- Distributes the positive battery current in a drone's central bay.
- Thirteen cable lugs with M6 holes are screwed on from above, at 137 mm radius. Arms: -26.5° and every 45° on. Batteries: -4° and 176°. Small supplies: 41°, 131° and 311°.
- Current: 370 A steady, sometimes from one battery alone; 1180 A for short peaks from both.
- It lies on a flat plastic carrier that reaches to 150 mm radius. Under each lug the carrier has a pocket, 12 mm across and 7 mm deep.
- Four 2.9 mm screws hold it to the carrier, at 137 mm radius, at 56.25° and every 90° on.
- The negative conductor lies beside it and reaches out to 122 mm radius.
- Lugs are fitted through a hatch, with one hand.
- 100 a year.

A closed ring gives every lug two paths. When one battery feeds all 370 A, each way round carries 185 A. Copper 18 mm wide and 3 mm thick is 54 mm², so that is 3.4 A/mm². Beside a lug's hole 28 mm² remains, and the 6.6 A/mm² there lasts only a few millimetres. In the 1180 A peak, two feeds put 295 A in each branch, 5.5 A/mm².

The ring runs from 128 to 146 mm radius. This leaves 6 mm to the negative conductor and 4 mm to the carrier's edge.

Nobody can hold a nut under it through a hatch, so M6 clinch nuts are pressed into 8.7 mm holes from below and sit in the carrier's pockets.

It is cut by laser and drilled, then tinned. An epoxy coat insulates all but the lugs' pads, so that a spanner dropped between the lugs doesn't bridge the conductors. The lugs and their screws stay bare, and each screw here is only 30 mm from one on the negative conductor, so a spanner can still bridge those. Both batteries must be unplugged, and a meter must show no voltage between the conductors, before anyone works through the hatch.

The model, in CadQuery:

```python
"""Plus ring."""

import math
import cadquery as cq

ARM_FIRST = -22.5
ARM_STEP = 45
BUS_T = 3
BUS_W = 18
PLUS_R = 137
BUS_SCREW_TURNS = [ARM_FIRST + ARM_STEP * (k + 1.75) for k in range(0, 8, 2)]
CLINCH_HOLE = 8.7
LEAD_TURNS, SUPPLY_TURNS, POWER_TURN = (180, 0), (45, 135), 315  # packs, flight supplies and power module
LUG_OFFSET = -4


def sin(a):
    return math.sin(math.radians(a))


def cos(a):
    return math.cos(math.radians(a))


def polar(r, angle):
    return r * cos(angle), r * sin(angle)


ARM_TURNS = [ARM_FIRST + ARM_STEP * k for k in range(8)]
TERMINAL_TURNS = [*ARM_TURNS, *LEAD_TURNS, *SUPPLY_TURNS, POWER_TURN]
TERMINALS = [polar(PLUS_R, turn + LUG_OFFSET) for turn in TERMINAL_TURNS]

result = (
    cq.Workplane("XY")
    .circle(PLUS_R + BUS_W / 2)
    .circle(PLUS_R - BUS_W / 2)
    .pushPoints(TERMINALS)
    .circle(CLINCH_HOLE / 2)
    .pushPoints([polar(PLUS_R, a) for a in BUS_SCREW_TURNS])
    .circle(1.7)
    .extrude(BUS_T)
)
```
